A solar toy's small motor drives a crown wheel through this pinion, the first and fastest gear of the train.

Requirements, with distances measured from the crown wheel's axis along the motor shaft:
- Crown wheel: 40 teeth, module 0.4, 20 degree pressure angle, teeth between 7.5 and 8.6 mm. Its pitch plane lies 1.92 mm from the shaft's centreline.
- Reduction of at least 4 : 1.
- Motor shaft: 1.0 mm, plain and round, reaching in to 5.8 mm. A fixed stop in front of the motor begins at 8.95 mm.
- 8,000 rpm, and 0.046 mN m when stalled. It must not slip on the shaft.
- Runs dry, for the toy's life.
- The factory presses it on; 200,000 a year.

Nine teeth against 40 give 4.44 : 1. The pitch radius is 1.8 mm, and a profile shift of 0.3 module adds 0.12 mm, which lands exactly on the 1.92 mm spacing. The shift also thickens the feet of so few teeth.

Acetal runs dry at this speed, and injection moulding makes teeth this small in one shot. The load is tiny: 0.046 / 1.8 = 0.026 N at the teeth.

The pinion is 3.0 mm long, from 5.8 to 8.8 mm. It covers the crown's whole tooth band and clears the stop by 0.15 mm.

The 0.99 mm bore has three ribs that close to 0.88 mm. They do most of the gripping, since a heavy fit all round would load the 0.9 mm of plastic under the teeth. The ribs fade out at the motor's end, where the shaft enters.

CAD program (build123d, mm):

```python
"""Motor pinion. Its inner end, 5.8 mm from the crown wheel's axis, lies on z = 0, and z runs along the shaft toward the motor."""

import math
from build123d import *

TIGHT = 0.02
CRUSH = 0.2
RIB_R = 0.25
FINE = 0.4
MOTOR_PINION = (9, 0.3)
MOTOR_SHAFT_D = 1.0
MOTOR_PINION_SPAN = (5.8, 8.8)


def polar(radius, angle, start=(0, 0)):
    return (start[0] + radius * math.cos(math.radians(angle)), start[1] + radius * math.sin(math.radians(angle)))


def gear_outline(module, teeth, shift):
    """20 degree involute teeth with 0.2 module of backlash to the pair; the first tooth lies on +x."""
    pressure = math.radians(20)
    pitch = module * teeth / 2
    base, root, tip = pitch * math.cos(pressure), pitch + module * (shift - 1.25), pitch + module * (shift + 0.95)

    def half_angle(radius):
        roll = math.acos(min(base / radius, 1))
        thickness = module * (math.pi / 2 + 2 * shift * math.tan(pressure) - 0.1)
        return math.degrees(thickness / (2 * pitch) + math.tan(pressure) - pressure - math.tan(roll) + roll)

    start = max(root, base)
    flank = [start, (2 * start + tip) / 3, tip]
    with BuildLine() as tooth:
        for side in (-1, 1):
            ThreePointArc(*[polar(radius, side * half_angle(radius)) for radius in flank])
            if start > root:
                Line(*[polar(radius, side * half_angle(start)) for radius in (root, start)])
        Line(polar(tip, -half_angle(tip)), polar(tip, half_angle(tip)))
        Line(polar(root, half_angle(start)), polar(root, 360 / teeth - half_angle(start)))
    outline = Face(Wire([edge.rotate(Axis.Z, 360 * step / teeth) for step in range(teeth) for edge in tooth.edges()]))
    return outline if outline.normal_at().Z > 0 else -outline


def profile(points, plane=Plane.XY):
    """A closed outline through the points, on a plane."""
    turning = sum(a[0] * b[1] - b[0] * a[1] for a, b in zip(points, points[1:] + points[:1]))
    with BuildSketch(plane) as outline:
        Polygon(*(points if turning > 0 else points[::-1]), align=None)
    return outline.sketch


def crush_ribs(diameter, start, end, side=1, count=3, turn=30, size=1.0):
    """Ribs on a pin (side 1) or in a bore (-1), for a mate of this diameter that meets them at start."""
    radius, bite, lead = size * RIB_R, size * CRUSH / 2, math.copysign(0.4, end - start)
    with BuildPart() as rib:
        revolve(profile([(0, start), (radius - 1.5 * bite, start), (radius, start + lead), (radius, end), (0, end)], Plane.XZ), Axis.Z)
    with BuildPart() as ribs:
        with PolarLocations(diameter / 2 + side * (bite - radius), count, turn):
            add(rib.part)
    return ribs.part


with BuildPart() as pinion:
    extrude(gear_outline(FINE, *MOTOR_PINION), MOTOR_PINION_SPAN[1] - MOTOR_PINION_SPAN[0])
    Hole((MOTOR_SHAFT_D - TIGHT / 2) / 2)
    add(crush_ribs(MOTOR_SHAFT_D, MOTOR_PINION_SPAN[1] - MOTOR_PINION_SPAN[0], 0, -1, size=0.6))

result = pinion.part
```
